Near the mouth of a telescopic boom, sliding pads sit inside a 90 mm square steel tube with 5 mm walls. On the top and bottom faces, two plastic pegs hold each pad through 20 mm holes in the wall. The holes lie on the face's centre line, 20 mm ahead of and behind the pad's centre, and nothing stops the pegs from falling outward. Design the part that shuts them in. The pad is 48 mm wide and 70 mm long, and the lower one presses on the weakened wall with about 9 kN, so the part should stiffen it too. The outer face is flat over 75 mm, and the upper one ends 41 mm ahead of the pad's centre. Inside, another tube slides 5 mm from the wall. It must come off for pad changes on site. Quantity: 300 a year.

The pegs need only a lid, but the 9 kN on a wall with two large holes decides the thickness. A 6 mm S355 plate lying on the 5 mm wall raises its bending stiffness by (6³ + 5³) / 5³ = 2.7 times, even without counting any bond between them.

The plate is 74 mm wide, which uses the tube's flat, and 76 mm long, so it ends 3 mm short of the upper edge of the mouth. Four 5.5 mm holes take M5 screws into the tube wall. They stand 29 mm either side of the centre line, outside the pad's 24 mm, so a screw tip that comes through the wall cannot touch the pad. An M5 x 12 passes 11 mm of steel and stands only 1 mm into the 5 mm gap.

It is a plain laser-cut blank with 6 mm corners, the same for top and bottom.

The model, in build123d:

```python
"""Pad cover."""

import math
from build123d import *

WEB = 6
CLEAR = {3: 3.4, 4: 4.5, 5: 5.5, 6: 6.6, 8: 9, 10: 11, 16: 17}
PAD_COVER, COVER_SCREWS = (74, 76), [(x, u) for x in (-29, 29) for u in (-28, 28)]  # shuts in the pegs and stiffens the wall under the loaded pads


def polar(radius, angle, centre=(0, 0)):
    return centre[0] + radius * math.cos(math.radians(angle)), centre[1] + radius * math.sin(math.radians(angle))


def heading(start, end):
    return math.degrees(math.atan2(end[1] - start[1], end[0] - start[0]))


def closed(corners, plane):
    """A face from corners that are single points or three-point arcs."""
    with BuildSketch(plane) as sketch:
        with BuildLine():
            for corner, following in zip(corners, corners[1:] + corners[:1]):
                if len(corner) == 3:
                    ThreePointArc(*corner)
                if math.dist(corner[-1], following[0]) > 1e-6:
                    Line(corner[-1], following[0])
        make_face()
    return sketch.sketch


def outline(points, plane=Plane.XY):
    """A polygon; a third number rounds that corner."""
    corners = []
    for before, point, after in zip(points[-1:] + points[:-1], points, points[1:] + points[:1]):
        radius, way = point[2] if len(point) > 2 else 0, heading(before, point)
        turn = (heading(point, after) - way + 180) % 360 - 180
        hand = math.copysign(90, turn)
        centre = polar(radius, way + hand, polar(-radius * math.tan(math.radians(abs(turn) / 2)), way, point))
        corners.append([polar(radius, way - hand + turn * k / 2, centre) for k in range(3)] if radius else [point[:2]])
    return closed(corners, plane)


def pad(width, height, radius=0, centre=(0, 0), plane=Plane.XY):
    return outline([(centre[0] + u * width / 2, centre[1] + v * height / 2, radius) for u, v in ((-1, -1), (1, -1), (1, 1), (-1, 1))], plane)


def holes(diameter, *spots):
    with Locations(*spots):
        Hole(diameter / 2)


with BuildPart() as part:
    extrude(pad(*PAD_COVER, 6), WEB)
    holes(CLEAR[5], *COVER_SCREWS)

result = part.part
```
